Two 20 mm slotted bars meet at a right angle inside a light machine frame, and something has to tie them.

1. Both bars have a slot along the middle of the face, for M5 nuts.
2. The tie sits in the inner corner and must stay within the bars' 20 mm width, as panels cover the sides.
3. M5 button-head screws are used, 9.5 mm across and 2.75 high. A straight key must reach both after assembly.
4. One joint passes on 100 N, half of what a bar carries when the machine rocks on two wheels.
5. The tie helps to earth the frame, so its surface must conduct.
6. 320 are needed a year.

A standard 25 × 3 mm aluminium angle already has the right shape, so each bracket is an 18 mm slice, sawn off, drilled in a jig and tumbled. That leaves 1 mm to each edge of the 20 mm bar. It stays bare, because a coating would break the earth path.

Each leg has one 5.5 mm hole, 15 mm from the outer corner. There the edge of one screw's head is 10.25 mm from the corner, while the other head rises only to 5.75, so the two clear each other and a key goes straight in.

The load bends a leg between its screw and the other leg: 100 N × 12 mm = 1,200 N mm. The section of 18 × 3 mm has a modulus of 27 mm³, which gives 44 MPa. No rib is needed.

CAD program (OpenSCAD, mm):

```openscad
// Corner bracket.

$fn = 96;

clear_5 = 5.5;  // clearance hole for M5, ISO 273

// corner bracket
corner_leg = 25;
corner_t = 3;
corner_w = 18;
corner_hole = 15;

eps = 0.01;

module angle_section(leg, wall) {
    union() {
        square([leg, wall]);
        square([wall, leg]);
    }
}

difference() {
    linear_extrude(height = corner_w, center = true)
        angle_section(corner_leg, corner_t);

    translate([corner_hole, corner_t + eps, 0])
        rotate([90, 0, 0])
            cylinder(d = clear_5, h = corner_t + 2 * eps);

    translate([-eps, corner_hole, 0])
        rotate([0, 90, 0])
            cylinder(d = clear_5, h = corner_t + 2 * eps);
}
```
